A hollow pinion runs in two bearings. This part pulls them together, carries the small one and covers it. All depths are from the module's mounting face.

- Pinion: thread M21x1 from 0.3 to 5.4 mm, plain seat 21.37 mm across from 7 to 13 mm. Its teeth, 27.5 mm across, begin at 13 mm.
- Bearing 25 x 37 x 7 mm from 2.5 to 9.5 mm. Its inner ring is 28.8 mm across at the face, and its outer ring rests in the housing.
- Housing: a 38 mm opening above the bearing.

Preload is 300 N, set by torque without shims. A plate is bolted over the mounting face, and nothing that turns may touch it. The opening sees coolant. We build 1,500 a year.

Shims are ruled out, so one nut does everything: hub, shoulder and cover in a single turned piece. It is stainless 303, because coolant reaches it.

The hub is ground to 25.015 mm for a tight fit in the bearing, and a 24.4 mm nose leads the bearing on. The shoulder is 28.4 mm across, so it presses on the inner ring only. Above it a plate 37.4 mm across and 1.7 mm thick fills the 38 mm opening and ends 0.3 mm below the mounting face.

A fine thread alone would not centre the bearing. A 21.4 mm pilot bore, with 0.03 mm of play on the pinion's plain seat, does that and takes the cross load. Four notches, 1.6 mm wide and 1.5 mm deep, take the key. Retaining compound in thread and pilot locks the ring.

The part in build123d (millimetres):

```python
"""Preload ring. Screws onto the pinion, carries the small bearing and covers it.

z runs up from the pinion's flange face; the module's mounting face is at z = 50, and depths count down from there."""

from build123d import *

BREAK = 0.3  # broken edge, least lead-in
LEAD = 0.5  # lead-in for seals and rings
HEIGHT = 46
FLANGE_PROUD = 4
TOP = FLANGE_PROUD + HEIGHT
SHAFT_D = 21  # also the preload thread, M21x1
SHAFT_END = TOP - 0.3  # what turns stays clear of the plate that the module is bolted to
PILOT_BORE = 21.4
PILOT_TO = 43
BEARING_ID = 25
BEARING_W = 7
BEARING_Z = 40.5
NUT_D, NUT_T, NUT_SHOULDER_D, NUT_HUB_L = 37.4, 1.7, 28.4, 10
NUT_NOSE_D, NUT_NOSE_L = 24.4, 3  # leads into the bearing, and lengthens the pilot
NOTCHES, NOTCH_ANGLE, KEY_W, KEY_TO, KEY_DEPTH = 4, 24, 1.6, 12.3, 1.5
HUB_PRESS = 0.015  # the hub is ground to m5


def section(*points):
    """Half section about z, from (radius, z) corners; a third number is the radius of the arc that leads there."""
    with BuildSketch(Plane.XZ) as sketch:
        with BuildLine():
            for a, b in zip(points, points[1:] + points[:1]):
                if len(b) > 2:
                    RadiusArc(a[:2], b[:2], b[2])
                else:
                    Line(a[:2], b)
        make_face()
    return sketch.sketch


hub, shoulder = (BEARING_ID + HUB_PRESS) / 2, BEARING_Z + BEARING_W
start, pilot, nose = shoulder - NUT_HUB_L, PILOT_BORE / 2, NUT_NOSE_D / 2
with BuildPart() as ring:
    revolve(section(
        (pilot + BREAK, start), (nose - BREAK, start), (nose, start + BREAK), (nose, start + NUT_NOSE_L - LEAD), (hub, start + NUT_NOSE_L),
        (hub, shoulder), (NUT_SHOULDER_D / 2, shoulder),
        (NUT_SHOULDER_D / 2, SHAFT_END - NUT_T), (NUT_D / 2, SHAFT_END - NUT_T), (NUT_D / 2, SHAFT_END), (SHAFT_D / 2, SHAFT_END),
        (SHAFT_D / 2, PILOT_TO + LEAD), (pilot, PILOT_TO + LEAD), (pilot, start + BREAK)), Axis.Z)
    with BuildSketch(Plane.XY.offset(SHAFT_END)):
        with PolarLocations(0, NOTCHES // 2, NOTCH_ANGLE, 180):
            SlotOverall(2 * KEY_TO, KEY_W)
    extrude(amount=-KEY_DEPTH, mode=Mode.SUBTRACT)

result = ring.part
```
